At the lower end of a laser head's vertical ball screw, a small foot must steady the shaft through a ball bearing of 8 x 22 x 7 mm; the screw's upper bearing alone fixes it lengthwise. The foot stands on the floor of a 44 mm wide pocket in the carriage, 17 mm behind the screw's axis; guide blocks pass on both sides, 42 mm apart, and the moving slide passes 16 mm in front of the axis. A rubber buffer of 30 mm diameter sits on top and stops the nut if a limit switch fails, when the motor can press down with 1340 N; 300 a year are wanted.

The foot guides the shaft sideways only. The bearing slides in a plain 22 mm bore without a shoulder, so the screw can grow with heat. The block is 12 mm high, which hides the 7 mm bearing and leaves it room to move.

It is milled from 6061 bar. The body is 40 mm wide, 1 mm clear of each guide block. In front, a 24 mm wide boss closes round the bearing and ends 2 mm from the slide. The two M4 screws sit on shoulders 9 mm further back; on the boss's face their 4 mm heads would hit the slide.

The screw holes are 4.5 mm, so the foot can settle sideways to the shaft before it is tightened. In depth it can't give: there the upper bearing's mount, whose upright screws have the same 0.5 mm of play, is set to the foot. In a crash, 1340 N at 17 mm from the seat pull each screw with about 1900 N (1340 x 17 / 6 / 2), which an M4 of class 8.8 bears.

CAD program (OpenSCAD, mm):

```openscad
// Z bearing block. Housing seat 608, a sliding fit: the upper bearing alone fixes the screw lengthwise.
// x = 0 is the screw's axis, y = 0 the carriage's face, with the slide at y = -BLOCK_H; z points up from the pocket's lower end.

$fn = 96;
eps = 0.01;

CLEARANCE = 4.5;  // M4
BLOCK_H = 28;
Z_HOUSING_HALF = 20;
POCKET_DEEP = 5;
Z_SCREW_Y = -12;
Z_FOOT = [15, 27];
Z_BEARING_D = 22;
Z_BOSS_HALF = 12;
Z_FOOT_SCREW_X = 16;
Z_FOOT_GRIP = 22;

foot_h = Z_FOOT[1] - Z_FOOT[0];

// A block centred on x, from y = front to the bottom of the pocket.
module foot_block(half, front) {
    translate([-half, front, Z_FOOT[0]])
        cube([2 * half, POCKET_DEEP - front, foot_h]);
}

module bearing_seat() {
    translate([0, Z_SCREW_Y, Z_FOOT[0] - eps])
        cylinder(d = Z_BEARING_D, h = foot_h + 2 * eps);
}

// Clearance holes for the foot's screws, along y.
module screw_holes() {
    for (x = [-Z_FOOT_SCREW_X, Z_FOOT_SCREW_X])
        translate([x, POCKET_DEEP + eps, (Z_FOOT[0] + Z_FOOT[1]) / 2])
            rotate([90, 0, 0])
                cylinder(d = CLEARANCE, h = Z_FOOT_GRIP + 2 * eps);
}

difference() {
    union() {
        foot_block(Z_HOUSING_HALF, POCKET_DEEP - Z_FOOT_GRIP);
        foot_block(Z_BOSS_HALF, 2 - BLOCK_H);
    }
    bearing_seat();
    screw_holes();
}
```
